- Holds the outer race of a spherical bearing in the eye of a truck's axle carrier, from one side; a second one faces it. 120 a year.
- Eye: 60 thick, rounded to a radius of 120, bored 160.
- Race: 160 across, 55 wide, centred in the eye. Its end face is flat from 65 to 79 radius.
- Tapped holes in the eye: four M12 on a circle of 196.
- Inside, a fixed collar of 112 surrounds the pin. Fixed lugs begin 68 from the eye's middle.
- The eye tilts 8° each way between them.
- Push along the pin: 69 kN.
- Mud, water, and grease pressed out of the bearing.

The race lies 2.5 below each face of the eye, so a flat ring would not touch it. I turn a lip 2.5 long on the ring. At 159.6 across it centres in the bore, and its end bears on the race over about 1,840 mm²: 69 kN gives 38 MPa.

The bore of 148 is set by the tilt. At 8° its outer edge comes to 67 from the pin's axis, 11 clear of the collar's 56.

The ring is 230 across, 5 inside the eye's edge, and 12 thick. Tilted, its rim reaches 58 from the middle, against lugs at 68. Four holes of 13.5 take the screws, at 17 kN each.

S355 tube is the nearest stock to this shape. The washer is turned, drilled and zinc plated.

The model, in build123d:

```python
"""Ball washer. One on each side holds the race in the eye.

z = 0 is the eye's face, 30 from its middle; the lip points to -z, into the bore.
"""

import math
from build123d import *

RACE_W = 55
BALL_SEAT = 160
BALL_EYE_R = 120
BALL_EYE_T = 60
WASHER_T = 12
WASHER_PCD = 196
X, Y, Z = Vector(1, 0, 0), Vector(0, 1, 0), Vector(0, 0, 1)
CLEAR = {4: 4.5, 6: 6.6, 10: 11, 12: 13.5, 16: 17.5, 20: 22, 24: 26, 36: 39}  # ISO 273 medium


def outline(plane, *corners):
    """A closed sketch through corners (u, v), or (u, v, radius) where they are rounded."""
    runs = []
    for before, corner, after in zip(corners[-1:] + corners[:-1], corners, corners[1:] + corners[:1]):
        tip = Vector(*corner[:2])
        if len(corner) == 2:
            runs.append([tip])
            continue
        a, b = ((Vector(*c[:2]) - tip).normalized() for c in (before, after))
        half, r = math.radians(a.get_angle(b)) / 2, corner[2]
        runs.append([tip + a * (r / math.tan(half)), tip + (a + b).normalized() * (r / math.sin(half) - r), tip + b * (r / math.tan(half))])
    with BuildSketch(plane) as sketch:
        with BuildLine():
            for run, following in zip(runs, runs[1:] + runs[:1]):
                if len(run) == 3:
                    ThreePointArc(*run)
                if (following[0] - run[-1]).length > 1e-5:
                    Line(run[-1], following[0])
        make_face()
    return sketch.sketch


def circle(pcd, count, start=0):
    return [(pcd / 2 * math.cos(a), pcd / 2 * math.sin(a)) for a in (math.radians(start + 360 * k / count) for k in range(count))]


def turn(axis, *profile, mode=Mode.ADD):
    """Revolves a profile of (radius, place along the axis) about X, Y or Z."""
    radial = Y if axis == X else X
    revolve(outline(Plane((0, 0, 0), radial, radial.cross(axis)), *profile), Axis((0, 0, 0), axis), mode=mode)


def drill(places, d, depth=70):
    with Locations(*places):
        Hole(d / 2, depth)


LIP_R = 74
LIP_L = (BALL_EYE_T - RACE_W) / 2
BALL_WASHER = [(LIP_R, 1 - LIP_L), (LIP_R + 1, -LIP_L), (BALL_SEAT / 2 - 1.2, -LIP_L), (BALL_SEAT / 2 - 0.2, 1 - LIP_L), (BALL_SEAT / 2 - 0.2, 0), (BALL_EYE_R - 5, 0),
               (BALL_EYE_R - 5, WASHER_T - 1), (BALL_EYE_R - 6, WASHER_T), (LIP_R + 1, WASHER_T), (LIP_R, WASHER_T - 1)]

with BuildPart() as washer:
    turn(Z, *BALL_WASHER)
    drill(circle(WASHER_PCD, 4, 45), CLEAR[12])

result = washer.part
```
